Design the piece that holds one motor upright in a toy quadcopter's board and serves as its landing foot. Heights are from the floor, radii from the motor's axis. The motor is 6 mm across and 12 mm long, with its front face at 15.5 mm and a 0.2 mm edge radius; two 0.4 mm leads leave its rear 1.9 mm fore or aft of the axis. The board lies from 6.8 to 7.8 mm and has a 7.36 mm hole with a 1.2 mm wide round keyway centred at 3.55 mm toward the nose. Propeller blades sweep above 19.7 mm, and their 2.7 mm hub starts at 16.2 mm. The rotor pulls up with 0.07 N and twists with up to 0.76 mN m; in a 1 m fall onto this foot alone the board presses down with roughly 25 N. Assembly is by hand, without screws or glue, at 800,000 pieces a year.

Snaps have to do all the fastening, so the piece is moulded in PA6, which bends and recovers.

It goes up through the hole. Six ledges, about 4 mm² in all, stop under the board and take the fall at 25 / 4 = 6 MPa. Four bulges reach 0.4 mm over the top, and 45° wedges under them take up the play. A slit from 1.7 mm upward splits the body into halves on springy legs, so the bulges can pass. The motor then fills the bore, 5.9 mm at its tightest, and keeps the halves apart, which locks the holder in.

Two fingers with 0.6 mm walls carry hooks that reach 0.4 mm over the can's front edge. A narrow stirrup backs the motor at 3.5 mm and ends in two feet; the leads leave beside it. Because the bottom is open there, the mould's core can rise to form the hooks, and no slide is needed. A 1 mm key stops rotation.

The model, in build123d:

```python
"""Motor holder."""

import math
from build123d import *

BOARD_Z = 6.8
BOARD_T = 1
DECK_Z = BOARD_Z + BOARD_T
CATCH_PLAY = 0.15  # behind a square catch, so that it closes on every piece of a lot
MOTOR_D, MOTOR_L = 6, 12
MOTOR_Z = 15.5
HOLDER_D, HOLDER_H, HOLDER_TAPER = 7.3, 16.7, 0.1
HOLDER_BORE, BORE_DRAFT = MOTOR_D - 0.1, 0.55  # grips the motor's can at the seat and under the hooks
SEAT_Z, SEAT_R = MOTOR_Z - MOTOR_L, 2.3
CUP_Z, CUP_LEAD_IN = 3.1, 0.3
HOOK_R, HOOK_LAND, HOOK_Z = 2.6, 0.3, MOTOR_Z + CATCH_PLAY
FINGER_W = 3.1
FINGER_FLARE = [(FINGER_W / 2, 11.8), (1.85, 10.6), (2.7, 9.6), (4.6, 8.7)]  # half width, height
GAP_W, GAP_H = 2.5, 4  # between the holder's two halves, from the board's underside upward
SLIT_W, SLIT_Z = 1.1, 1.7  # the gap runs on into the stirrup, so that each half stands on two springy legs
STIRRUP_W, STIRRUP_Z, STIRRUP_T = 2.2, 0.6, 1
SHUT_OFF = 3  # lean of the faces at which the mould's halves pass each other
FOOT_R, FOOT_GAP, FOOT_H = 2.6, 2.2, 1.4
LEDGE_R, LEDGE_LAND, LEDGE_H, FINGER_LEDGE_W, SLIT_LEDGE_W = 4.3, 0.5, 1.8, 2.2, 3
BULGE_ANGLE, BULGE_AT, BULGE_R, BULGE_H = 42, 2.5, 1.6, 2.8
BULGE_Z, WEDGE_PRESS = DECK_Z + CATCH_PLAY, 0.06  # a 45 degree wedge under each bulge takes up the play
KEY_ANGLE, KEY_AT, KEY_D = 180, 3.55, 1
LOOP_BORE = HOLDER_D + 0.06
ON_BASE = (Align.CENTER, Align.CENTER, Align.MIN)


def polar(radius, angle):
    return radius * math.cos(math.radians(angle)), radius * math.sin(math.radians(angle))


def leaning_slab(plane, width, at_z, low, high, reach=HOLDER_D):
    """A slab through the holder, square to the plane, that has this width at one height and widens upward."""
    foot, head = (width / 2 + (z - at_z) * math.tan(math.radians(SHUT_OFF)) for z in (low, high))
    with BuildPart() as slab:
        with BuildSketch(plane):
            Polygon((-foot, low), (foot, low), (head, high), (-head, high), align=None)
        extrude(amount=reach, both=True)
    return slab.part


def stirrup_slab():
    """The wedge between the stirrup's two sides."""
    return leaning_slab(Plane.XZ, STIRRUP_W, 0, 0, HOLDER_H)


def stirrup():
    """The motor's seat with two feet under it; the leads leave beside it."""
    rim, floor_z = HOLDER_D / 2 - 0.15, STIRRUP_Z + STIRRUP_T
    with BuildPart() as bow:
        with BuildSketch(Plane.XZ):
            Polygon((0, 0), (FOOT_R, 0), (FOOT_R + 0.1, FOOT_H), (rim - 0.05, FOOT_H + 1), (rim, SEAT_Z), (0, SEAT_Z), align=None)
        revolve(axis=Axis.Z)
        add(stirrup_slab(), mode=Mode.INTERSECT)
        with BuildSketch(Plane.YZ):
            Polygon((0, floor_z), (FOOT_GAP / 2 + 0.3, floor_z), (SEAT_R - 0.2, FOOT_H + 1.1), (SEAT_R, SEAT_Z), (0, SEAT_Z), align=None)
            Polygon((0, 0), (FOOT_GAP / 2, 0), (FOOT_GAP / 2 - 0.2, STIRRUP_Z), (0, STIRRUP_Z), align=None)
            mirror(about=Plane.YZ)
        extrude(amount=HOLDER_D, both=True, mode=Mode.SUBTRACT)
    return bow.part


def holder_bore(sides):
    """Behind the fingers the bore narrows upward to the hooks; in line with the stirrup it narrows downward to the seat."""
    height = HOOK_Z - CUP_Z
    tight, wide = HOLDER_BORE / 2, HOLDER_BORE / 2 + height * math.tan(math.radians(BORE_DRAFT))
    with BuildPart() as bore:
        with Locations((0, 0, CUP_Z)):
            Cone(*((wide, tight) if sides == "fingers" else (tight, wide)), height, align=ON_BASE)
        add(stirrup_slab(), mode=Mode.SUBTRACT if sides == "fingers" else Mode.INTERSECT)
    return bore.part


def bulges():
    """Their round tops lead them through the loop, which presses the holder's halves together."""
    in_wall, outside = MOTOR_D / 2 + 0.2, BULGE_AT + BULGE_R + 1
    wedge = LOOP_BORE / 2 + WEDGE_PRESS + CATCH_PLAY
    with BuildPart() as lump:
        with BuildSketch(Plane.XZ):
            with Locations((0, BULGE_Z)):
                Ellipse(BULGE_R, BULGE_H)
            split(bisect_by=Plane.YZ)
        revolve(axis=Axis.Z)
    with BuildPart() as four:
        for angle in (BULGE_ANGLE, 180 - BULGE_ANGLE, 180 + BULGE_ANGLE, -BULGE_ANGLE):
            with Locations(Location((*polar(BULGE_AT, angle), 0), angle + 180)):
                add(lump.part)
        with BuildSketch(Plane.XZ):
            Polygon((in_wall, BULGE_Z - (wedge - in_wall)), (wedge, BULGE_Z), (outside, BULGE_Z), (outside, HOLDER_H), (in_wall, HOLDER_H), align=None)
        revolve(axis=Axis.Z, mode=Mode.INTERSECT)
    return four.part


def ledge_slabs(low, high, reach=HOLDER_D):
    """The ledges lie beside the slits and under the fingers, where no bulge stands over them."""
    return leaning_slab(Plane.XZ, SLIT_LEDGE_W, BOARD_Z, low, high, reach) + leaning_slab(Plane.YZ, FINGER_LEDGE_W, BOARD_Z, low, high, reach)


def ledges():
    in_wall = MOTOR_D / 2 + 0.3
    with BuildPart() as brackets:
        with BuildSketch(Plane.XZ):
            Polygon((in_wall, BOARD_Z - LEDGE_H), (LEDGE_R, BOARD_Z - LEDGE_LAND), (LEDGE_R, BOARD_Z), (in_wall, BOARD_Z), align=None)
        revolve(axis=Axis.Z)
        add(ledge_slabs(CUP_Z, DECK_Z), mode=Mode.INTERSECT)
    return brackets.part


def holder_slit(reach=HOLDER_D):
    with BuildPart() as slit:
        add(leaning_slab(Plane.XZ, SLIT_W, SLIT_Z, SLIT_Z, DECK_Z, reach))
        fillet(slit.edges().filter_by(Axis.Y).group_by(Axis.Z)[0], 0.45 * SLIT_W)
        add(leaning_slab(Plane.XZ, GAP_W, BOARD_Z, BOARD_Z, BOARD_Z + GAP_H, reach))
    return slit.part


def finger_gaps():
    (root_y, root_z), top = FINGER_FLARE[0], HOLDER_H + 1
    with BuildPart() as gaps:
        with BuildSketch(Plane.YZ):
            with BuildLine():
                flare = Spline(*FINGER_FLARE)
                Polyline(flare @ 1, (FINGER_FLARE[-1][0], top), (root_y - (top - root_z) * math.tan(math.radians(SHUT_OFF)), top), flare @ 0)
            make_face()
            mirror(about=Plane.YZ)
        extrude(amount=HOLDER_D, both=True)
    return gaps.part


outer = HOLDER_D / 2
with BuildPart() as holder:
    # tube, with the hooks that lie over the motor's front face and their lead-in
    with BuildSketch(Plane.XZ):
        Polygon((HOOK_R, CUP_Z), (outer - CUP_LEAD_IN / 2, CUP_Z), (outer - HOLDER_TAPER / 2, CUP_Z + CUP_LEAD_IN), (outer, BOARD_Z), (outer, BULGE_Z),
                (outer - HOLDER_TAPER, HOLDER_H - 0.3), (outer - 0.3, HOLDER_H), (MOTOR_D / 2, HOLDER_H), (HOOK_R, HOOK_Z + HOOK_LAND), align=None)
    revolve(axis=Axis.Z)
    add(holder_bore("fingers"), mode=Mode.SUBTRACT)
    add(holder_bore("stirrup"), mode=Mode.SUBTRACT)
    add(stirrup())
    # the board lies between the ledges and the bulges, and a key clocks the holder
    add(ledges())
    add(bulges())
    with Locations((*polar(KEY_AT, KEY_ANGLE), BOARD_Z)):
        Cone(KEY_D / 2, KEY_D / 2 - 0.1, BOARD_T, align=ON_BASE)
    # two halves are left of the tube, each with a finger
    add(finger_gaps(), mode=Mode.SUBTRACT)
    add(holder_slit(), mode=Mode.SUBTRACT)

result = holder.part
```
